A foam can stands upside down on a gun. This part joins the can to the gun's inlet tower and houses a check valve. Heights are from the tower's top face.

- Tower: inside thread 12 x 1, 14 mm deep in a hole 15.5 mm deep. A fibre washer, 12.2 x 15.5 x 0.8 mm, seals on its top face.
- Can: outside thread 35 x 3 mm; the top of the mating thread is at 24.7 mm.
- Valve housing: outside thread 10 x 0.75. Its 14 mm hexagon seats at 15.5 mm, and its foot reaches down to 6.5 mm.
- Below the foot: a washer 9.1 mm across, held at 1.8 mm thick. Below that, a 6 mm ball, a spring and a 6.8 mm retainer, standing on a floor at -9.3 mm.
- 30 N sideways at 154 mm; 10 bar.
- Spilt foam round the can's stem must be reachable.
- Foam, acetone; 50,000 a year.

Spilt foam has to be reached, so the can's ring stands on three open arms above a hexagonal neck. It is die-cast along its axis in A380 aluminium, turned and threaded at both ends, and PTFE-coated.

The ring is 42 mm outside and 5 mm high, with 3.3 mm of wall and about 1.2 turns of full thread. The neck's flats, about 16 mm apart, take a spanner.

All the valve's pieces drop in from above: a 7 mm chamber, a ledge at 4.7 mm for the washer, then the 10 x 0.75 thread. The housing seats on a land raised 0.3 mm above the arms, so it can be faced without touching them. Land and ledge together set the washer's squeeze.

Below the neck a short 12 mm land centres the fibre washer. The thread relief beside it, 10.6 mm over a 7 mm bore, sees 30 N × 155 mm / 95 mm³ = 49 MPa.

CAD program (FreeCAD, mm):

```python
"""Adapter, upright along z. The tower's top face, from which the brief takes its heights, is at z = TOWER_TOP."""

import FreeCAD as App
import Part
from FreeCAD import Vector
from math import cos, hypot, pi, radians, sin, tan

TOWER_TOP = 35.8
TOWER_THREAD = (12, 1)
GASKET_T, GASKET_SQUEEZE, NECK_AF = 0.8, 0.09, 16
NECK_FOOT = TOWER_TOP + GASKET_T - GASKET_SQUEEZE
SPIGOT_END, SPIGOT_BORE, RELIEF_WIDTH, GASKET_LAND = 23.3, 5, 1.5, 0.5  # the land centres the gasket
SPIGOT_RELIEF = (NECK_FOOT - GASKET_LAND - RELIEF_WIDTH, NECK_FOOT - GASKET_LAND)
ARM_FOOT, ARM_TOP, ARM_WIDTH, ARM_ROOT_WIDTH, ARMS = 47.5, 51, 6, 16, 3
RING_D, RING_FOOT, RING_TOP, RING_RELIEF_D, RING_RELIEF_WIDTH, RING_LEAD_IN = 42, 55.5, 60.5, 36, 4, 1.3
CAN_THREAD_D, CAN_THREAD_CORE, CAN_PITCH, CAN_GROOVE, CAN_FLANKS = 35.4, 33, 3, 1.4, 30  # for the screw collar of a gun-foam can, taken as 35 x 3: it has no published standard
HOUSING_AF = 14
HOUSING_SHOULDER = ARM_TOP + 0.3
HOUSING_THREAD = (10, 0.75)
HOUSING_TAP_END = 42.5
HOUSING_LAND_D = HOUSING_AF
SEAT_T = 2
VALVE_BORE = 7
VALVE_FLOOR = 26.5
SEAT_LEDGE = HOUSING_TAP_END - SEAT_T

ORIGIN, Z = Vector(0, 0, 0), Vector(0, 0, 1)


def core(thread):
    """Tap drill of a (diameter, pitch) thread."""
    return thread[0] - thread[1]


def relief(thread):
    """Diameter of the undercut behind an outside thread."""
    return round(thread[0] - 1.4 * thread[1], 1)


def polygon_face(corners):
    """Flat face with the given corners."""
    return Part.Face(Part.makePolygon(corners + corners[:1]))


def half_section(*points):
    """Half the section of a round piece about z, from (diameter, z) corners."""
    return polygon_face([Vector(d / 2, 0, z) for d, z in points])


def round_solid(*points):
    """A solid of revolution whose outline runs through (diameter, z) corners."""
    corners = [(0, points[0][1]), *points, (0, points[-1][1])]
    return half_section(*corners).revolve(ORIGIN, Z, 360)


CAN_THREAD_START = RING_FOOT - CAN_PITCH / 2
CAST_BORE = (CAN_THREAD_CORE - 1.8, CAN_THREAD_CORE - 1.2)  # at the arms and under the ring
RING_OUTSIDE = [(RING_D, RING_FOOT), (RING_D - 0.3, RING_TOP - 0.4), (RING_D - 1.1, RING_TOP)]


def arm_corners(z):
    """Corners of the arm along +x at height z, with 2 degrees of draft on its sides."""
    length = RING_D / 2 + 1
    slant = hypot(length, (ARM_ROOT_WIDTH - ARM_WIDTH) / 2) / length
    inset = (RING_FOOT - z) * tan(radians(2)) * slant
    root, tip = ARM_ROOT_WIDTH / 2 - inset, ARM_WIDTH / 2 - inset
    return [Vector(0, -root, z), Vector(length, -tip, z), Vector(length, tip, z), Vector(0, root, z)]


def arm_block():
    """The drafted arm along +x, before it is trimmed to the envelope."""
    foot, top = arm_corners(ARM_FOOT), arm_corners(RING_FOOT)
    faces = [polygon_face(foot[::-1]), polygon_face(top)]
    for k in range(4):
        n = (k + 1) % 4
        faces.append(polygon_face([foot[k], foot[n], top[n], top[k]]))
    return Part.Solid(Part.Shell(faces))


def neck_section(z):
    """Rounded hexagon of the neck at height z, with 1 degree of draft."""
    centre_r = (NECK_AF / 2 + 0.2 - 2) / cos(pi / 6)
    corner_r = 2 - (ARM_TOP - z) * tan(radians(1))
    arcs = []
    for k in range(6):
        angle = 60 * (k + 1)
        centre = Vector(centre_r * cos(radians(angle)), centre_r * sin(radians(angle)), z)
        arcs.append(Part.makeCircle(corner_r, centre, Z, angle - 30, angle + 30))
    edges = []
    for k in range(6):
        following = arcs[(k + 1) % 6]
        edges += [arcs[k], Part.makeLine(arcs[k].Vertexes[-1].Point, following.Vertexes[0].Point)]
    return Part.Wire(edges)


def adapter_frame():
    """Hexagon neck, three arms and their posts, drafted downward."""
    envelope = half_section(
        (10, ARM_FOOT), (RING_D - 7, ARM_FOOT), (RING_D - 0.5, ARM_FOOT + 1.6), (RING_D, RING_FOOT), (CAST_BORE[1], RING_FOOT),
        (CAST_BORE[0], ARM_TOP), (10, ARM_TOP)
    ).revolve(ORIGIN, Z, 360).rotated(ORIGIN, Z, 180 / ARMS)
    arm = arm_block().common(envelope)
    neck = Part.makeLoft([neck_section(NECK_FOOT), neck_section(ARM_TOP)], True, True)
    return neck.multiFuse([arm.rotated(ORIGIN, Z, k * 360 / ARMS) for k in range(ARMS)])


ring = half_section(
    *RING_OUTSIDE, (CAN_THREAD_CORE + 2 * RING_LEAD_IN, RING_TOP), (CAN_THREAD_CORE, RING_TOP - RING_LEAD_IN), (CAN_THREAD_CORE, RING_FOOT)
).revolve(ORIGIN, Z, 360)
spigot = round_solid(
    (TOWER_THREAD[0] - 1.4, SPIGOT_END), (TOWER_THREAD[0], SPIGOT_END + 0.7), (TOWER_THREAD[0], SPIGOT_RELIEF[0]),
    *((relief(TOWER_THREAD), z) for z in SPIGOT_RELIEF), (TOWER_THREAD[0], SPIGOT_RELIEF[1]), (TOWER_THREAD[0], NECK_FOOT)
)
housing_land = round_solid((HOUSING_LAND_D, ARM_TOP), (HOUSING_LAND_D, HOUSING_SHOULDER))
ring_relief = round_solid((RING_RELIEF_D, RING_FOOT - RING_RELIEF_WIDTH), (RING_RELIEF_D, RING_FOOT))
ring_relief = ring_relief.rotated(ORIGIN, Z, 180 / ARMS)  # keeps the seam between the arms
bore = round_solid(
    (SPIGOT_BORE, SPIGOT_END), (SPIGOT_BORE, VALVE_FLOOR), (VALVE_BORE, VALVE_FLOOR), (VALVE_BORE, SEAT_LEDGE), (core(HOUSING_THREAD), SEAT_LEDGE),
    (core(HOUSING_THREAD), HOUSING_TAP_END), (HOUSING_THREAD[0], HOUSING_TAP_END), (HOUSING_THREAD[0], HOUSING_SHOULDER)
)
adapter = adapter_frame().multiFuse([ring, spigot, housing_land]).cut(ring_relief).cut(bore).removeSplitter()

start, flank = CAN_THREAD_START, (CAN_THREAD_D - CAN_THREAD_CORE + 0.6) / 2 * tan(radians(CAN_FLANKS / 2))
groove = half_section((CAN_THREAD_CORE - 0.6, start - CAN_GROOVE / 2 - flank), (CAN_THREAD_D, start - CAN_GROOVE / 2),
                      (CAN_THREAD_D, start + CAN_GROOVE / 2), (CAN_THREAD_CORE - 0.6, start + CAN_GROOVE / 2 + flank))
helix = Part.makeHelix(CAN_PITCH, CAN_PITCH, CAN_THREAD_CORE / 2)
helix.translate(Vector(0, 0, start))
turn = Part.Wire(helix).makePipeShell([groove.OuterWire], True, True)
for k in range(3):
    adapter = adapter.cut(turn.translated(Vector(0, 0, k * CAN_PITCH)))

result = adapter
Part.show(result)
```
